A wafer box stands on this plate on conveyors and on a load port's three pins, at ±115 mm and 80 forward and at 120 behind the wafers' axis, which enter separate V liners with apexes 14.5 mm above the pin feet; the port clamps through a 14 x 32 mm slot in the middle or on a ledge 107 forward, and a 200 N door push, 152 mm above the apexes, asks at most 200 x 152 / 120 = 250 N of the slot. The shell's floor, 26 mm up, has six blind bosses 8.6 mm across that end 12 mm up, at ±135 and 32 forward, ±45 and 118 forward, and ±45 and 105 behind. Its door frame comes down to 9 mm up from 137 to 150 forward, and to 1 mm up ahead of that. Gas cartridges 28 mm across come out downwards at ±94, 141 behind and ±149, 120 forward, 12 mm code plugs fit at ±36 and ±58, 148 behind, a radio tag's holder, open below, sits 11 mm up on two 2.9 mm screws at ±15, 170 behind, and wash water and charge must drain; 30,000 a year.

Clamp force, not weight, shapes this plate. It is injection moulded in dissipative PC, so charge passes from the shell to the liners, and all ribs point up so that the mould simply opens and shuts. The four plug holes are plain, and narrow upward from 12 mm at 0.6° a side. A ring groove 0.2 mm deep, for plugs that snap in, would need a core 12.3 mm across, which would have to pull out through 11.9 mm: a stretch of 3.6% over a square shoulder, where PC stands some 1 to 2%. So the plugs are pressed in, and their designer is asked for plain ones without a snap ring, with the holes' taper and 12.1 mm across at the foot: 0.1 mm larger than their holes, or 0.8%, which plug and boss share.

- **Hold-downs:** the plate is 3 mm thick, too limber alone for 250 N at its middle. Beams 2.4 mm thick rise to 20 mm round the slot and the front window, and stay 6 mm below the floor.
- **Location:** three of the six screw points wrap the shell's bosses in slots. The two at ±135 run across and fix the plate fore and aft and against turning; one at 45, 118 forward, runs fore and aft and fixes it sideways. No two slots fight over a tolerance.
- **Liners:** three 90° nests back the liners' flanks, with holes for their pegs.
- **Openings:** 34 mm holes let the 28 mm cartridges out with the plate in place. Each closed cell between ribs has its own drain.

The model, in CadQuery:

```python
"""Base plate."""

from math import radians, tan
import cadquery as cq

DRAFT = 0.6
SLOPE = tan(radians(DRAFT))
PEG_D = 3
SMALL_HOLE = 3.4
SMALL_WELL = 6.4
ROOT = 1.5  # radius in the inside corners of walls
DOOR_W = 365
BASE_Z, BASE_T, BASE_RIM, BASE_RIB = 1, 3, 9, 7
BASE = [(195, -150), (195, 93), (161, 93), (121, 130), (108, 162), (40, 162), (30, 178)]
BASE_RIBS = [((100, -50), (100, 122)), ((-1, -55), (85, -55)), ((45, 22), (100, 22)), ((-1, 75), (100, 75)), ((45, -118), (126, -118))]
WING_RIBS, WING_T, WING_H = [((193, 67.5), (100, 22)), ((184.5, -81), (100, -36))], 3.2, 5.5
WING_WALL, WING_WALL_R, WING_WALL_H = [(184.5, -143), (184.5, -12), (165, 7), (100, -2)], 14, 10  # it backs the conveyor rail, and sweeps in to the middle
WING_RINGS = [(163, -39, 27, 8), (158, -12, 13, 6), (171, 27, 14, 4), (144, 70, 16, 4)]  # x, y, d, height
WING_HOLES, WING_HOLE_D = [(161, 72), (185, 6)], 8
DRAINS, DRAIN_D = [(22, 48), (22, -38), (73, 48), (73, -15), (125, -18)], 5  # one in each closed cell
COUPLING_PINS, GROOVE_APEX, GROOVE_L = [(115, -80), (-115, -80), (0, 120)], 14.5, 52
LINER_T, LINER_PLAY, LINER_PEG_X, LINER_PEG_Z = 2, 0.2, 17, (15.3, 22.5)
CLAMP_SLOT, CLAMP_ROOM, HOOK_WINDOW, HOOK_LEDGE = (14, 32), 40, (40, 22), -107
BEAM_X, BEAM_Y, BEAM_T, BEAM_Z = 45, (-118, 105), 2.4, 20
SCREWS = [(s * x, y) for x, y in ((135, -32), (BEAM_X, BEAM_Y[0]), (BEAM_X, BEAM_Y[1])) for s in (1, -1)]
SCREW_SEAT, BOSS_Z, BOSS_D, PILOT_H = 9, 12, 8.6, 2.5
PILOTS = dict(zip(SCREWS, (0, 0, 90)))  # three of the shell's bosses locate the base in slots, which lie at these angles
PLUGS, PLUG_D, PLUG_H = [(x, 148) for x in (-58, -36, 36, 58)], 12, 6
HOLDER_Y = 170
HOLDER_Z = 11
HOLDER_SCREW = 15
HOLDER_SEAT = 8.5
TAG_D = 3.85
HOLDER_SCREWS = [(-HOLDER_SCREW, HOLDER_Y), (HOLDER_SCREW, HOLDER_Y)]
INLETS, OUTLETS = [(-94, 141), (94, 141)], [(-149, -120), (149, -120)]
ACCESS_D = 34
LINERS = [cq.Location(cq.Plane((x * 0.93, y * 0.93, 0), (x, y, 0), (0, 0, 1))) for x, y in COUPLING_PINS]


def mirrored(half):
    """Points of a right half, closed by the left one."""
    return [*half, *[(-x, *rest) for x, *rest in reversed(half)]]


def gathered(parts):
    """Several bodies on one workplane."""
    return cq.Workplane().newObject([shape for part in parts for shape in part.vals()])


def copies(part, places):
    """The same body at each of some points or locations."""
    return cq.Workplane().pushPoints(places).eachpoint(lambda place: part.val().moved(place))


def block(x, y, z):
    """A box from three ranges."""
    return cq.Workplane().box(x[1] - x[0], y[1] - y[0], z[1] - z[0], centered=False).translate((x[0], y[0], z[0]))


def drafted(profile, z0, z1):
    """A profile on XY, extruded from z0 to z1 and narrowing on the way."""
    body = profile.extrude(abs(z1 - z0), taper=DRAFT)
    if z1 < z0:
        body = body.mirror("XY")
    return body.translate((0, 0, z0))


def peg_hole(d, z0, z1):
    """A drafted hole, d across at its mouth z0."""
    return boss(d - 2 * abs(z1 - z0) * SLOPE, z0, z1)


def oblong(d, play, z0, z1):
    """A drafted slot along X, d wide at z0."""
    return drafted(cq.Workplane().slot2D(play + d, d), z0, z1)


def boss(d, z0, z1):
    """A drafted round boss or core pin from z0, d across at its free end z1."""
    high = abs(z1 - z0)
    return cq.Workplane(obj=cq.Solid.makeCone(d / 2 + high * SLOPE, d / 2, high, cq.Vector(0, 0, z0), cq.Vector(0, 0, z1 - z0)))


def rib(a, b, thick, z0, z1):
    """A drafted wall from a to b, with its root at z0."""
    a, b = cq.Vector(a), cq.Vector(b)
    return drafted(cq.Workplane(cq.Plane((a + b) * 0.5, b - a, (0, 0, 1))).rect((b - a).Length, thick), z0, z1)


def rooted(part, r=1):
    """A rib or boss with a fillet round its root, which is its lowest face."""
    root = part.faces("<Z").val()
    box, z = root.BoundingBox(), root.Center().z
    slab = block((box.xmin - 2 * r, box.xmax + 2 * r), (box.ymin - 2 * r, box.ymax + 2 * r), (z - 1, z))
    outline = cq.selectors.BoxSelector((box.xmin - r, box.ymin - r, z - 0.01), (box.xmax + r, box.ymax + r, z + 0.01), boundingbox=True)
    return part.union(slab).edges(outline).fillet(r).cut(slab)


def tent(grow, play=0):
    """A 90 degree V groove along X, grown by a wall; with play at its ends and at the edges of its mouth."""
    high, long = GROOVE_APEX + grow * 2 ** 0.5 - BASE_Z, GROOVE_L / 2 + grow + play
    return (
        cq.Workplane("YZ")
        .polyline([(-high, BASE_Z), (high, BASE_Z), (0, BASE_Z + high)])
        .close()
        .extrude(long + 1, both=True)
        .intersect(rib((-long, 0), (long, 0), 2 * (GROOVE_APEX - BASE_Z + grow + play + 0.1), BASE_Z, BASE_Z + high + 1))
        .edges()
        .filter(lambda e: e.BoundingBox().zlen > high / 2)
        .fillet(1)
    )


def wing_wall(z0, z1):
    path = cq.Wire.makePolygon(WING_WALL).fillet(WING_WALL_R)
    return drafted(cq.Workplane(obj=path).toPending().offset2D(WING_T / 2), z0, z1)


def base_ribs():
    """The ribs, wall and rings of the right half."""
    top = BASE_Z + BASE_T
    parts = [*[rib(a, b, 2, top, BASE_Z + BASE_RIB) for a, b in BASE_RIBS], *[rib(a, b, WING_T, top, top + WING_H) for a, b in WING_RIBS],
             wing_wall(top, top + WING_WALL_H), rib((BEAM_X, BEAM_Y[0] + 6), (BEAM_X, BEAM_Y[1] - 6), BEAM_T, top, BEAM_Z),
             *[boss(d, top, top + high).cut(boss(d - 2 * WING_T, top + high, top)).translate((x, y, 0)) for x, y, d, high in WING_RINGS]]
    return [rooted(part) for part in parts]


def make_base_plate():
    top, rim, seat = BASE_Z + BASE_T, BASE_Z + BASE_RIM, BASE_Z + PLUG_H
    corners, right = cq.Wire.makePolygon(mirrored(BASE), close=True), base_ribs()
    outline = corners.fillet2D(7, corners.Vertices())
    pegs, peg_z = [place * cq.Location((x, 0, 0)) for place in LINERS for x in (-LINER_PEG_X, LINER_PEG_X)], (LINER_PEG_Z[0], LINER_PEG_Z[1] + 0.3)
    drains = [*[(*at, DRAIN_D) for at in DRAINS], *[(*at, WING_HOLE_D) for at in WING_HOLES], *[(x, y, d / 2 - 2.5) for x, y, d, _ in WING_RINGS]]
    (slot_w, slot_l), (window_w, window_l) = CLAMP_SLOT, HOOK_WINDOW

    plate = drafted(cq.Workplane(obj=outline).toPending(), BASE_Z, rim)
    plate = plate.cut(drafted(cq.Workplane(obj=outline).toPending().offset2D(-2.8), rim, top))
    plate = plate.faces("|Z").faces(">Z[1]").edges().fillet(ROOT)
    door = mirrored([(DOOR_W / 2 - 3, BASE_Z + BASE_RIB), (DOOR_W / 2, rim)])
    plate = plate.cut(cq.Workplane("XZ", origin=(0, -140, 0)).polyline(door).close().extrude(20))

    plate = plate.union(gathered([
        *right, *[part.mirror("YZ") for part in right],
        *[rooted(rib((-x, y), (x, y), BEAM_T, top, BEAM_Z)) for x, y in ((BEAM_X - 6, BEAM_Y[0]), (BEAM_X, -CLAMP_ROOM / 2), (BEAM_X, CLAMP_ROOM / 2))],
    ]))
    plate = plate.union(gathered([
        copies(rooted(tent(LINER_T + 2.6).cut(block((-50, 50), (-50, 50), (0, top)))), LINERS),
        copies(boss(PEG_D + 3.6, *peg_z), pegs),
        *[rooted(boss(BOSS_D + 5.4, top, BOSS_Z + PILOT_H * (at in PILOTS))).translate((*at, 0)) for at in SCREWS],
        copies(rooted(boss(PLUG_D + 5, top, rim)), PLUGS),
        copies(boss(SMALL_WELL + 4.6, top - 1, HOLDER_Z), HOLDER_SCREWS),
        rib((-TAG_D, HOLDER_Y), (TAG_D, HOLDER_Y), 2.2, top - 1, HOLDER_Z),  # shuts the tag in
    ]))

    ledge = [(HOOK_LEDGE + 1, top - 1.8), (HOOK_LEDGE + 1, top), (HOOK_LEDGE - 2, top)]
    plate = plate.cut(gathered([
        copies(tent(LINER_T, LINER_PLAY), LINERS),
        copies(peg_hole(PEG_D, *peg_z), pegs),
        oblong(slot_w, slot_l - slot_w, top, BASE_Z).rotate((0, 0, 0), (0, 0, 1), 90),  # the middle clamp's T head passes this slot and turns
        rib((0, HOOK_LEDGE), (0, HOOK_LEDGE + window_l), window_w, top, BASE_Z),  # the front clamp's hook rises here and rides up the ledge
        cq.Workplane("YZ").polyline(ledge).close().extrude(window_w / 2 - 1, both=True),
        copies(boss(ACCESS_D, rim, BASE_Z), INLETS + OUTLETS),  # the cartridges come out through these
        *[boss(d, top + 0.5, BASE_Z).translate((x, y, 0)) for x, y, d in mirrored(drains)],
    ]))
    return plate.cut(gathered([
        copies(boss(9.5, BASE_Z, SCREW_SEAT).union(boss(5, SCREW_SEAT, BOSS_Z)), SCREWS),
        *[oblong(BOSS_D + 0.2, 1.2, BOSS_Z + PILOT_H, BOSS_Z).rotate((0, 0, 0), (0, 0, 1), angle).translate((*at, 0)) for at, angle in PILOTS.items()],
        copies(boss(SMALL_WELL, BASE_Z, HOLDER_SEAT).union(boss(SMALL_HOLE, HOLDER_SEAT, HOLDER_Z)), HOLDER_SCREWS),
        copies(peg_hole(PLUG_D, BASE_Z, seat), PLUGS),  # plain, so that the cores pull straight out
        copies(boss(PLUG_D - 5, seat, rim), PLUGS),  # to push a plug out
    ]))


result = make_base_plate()
```
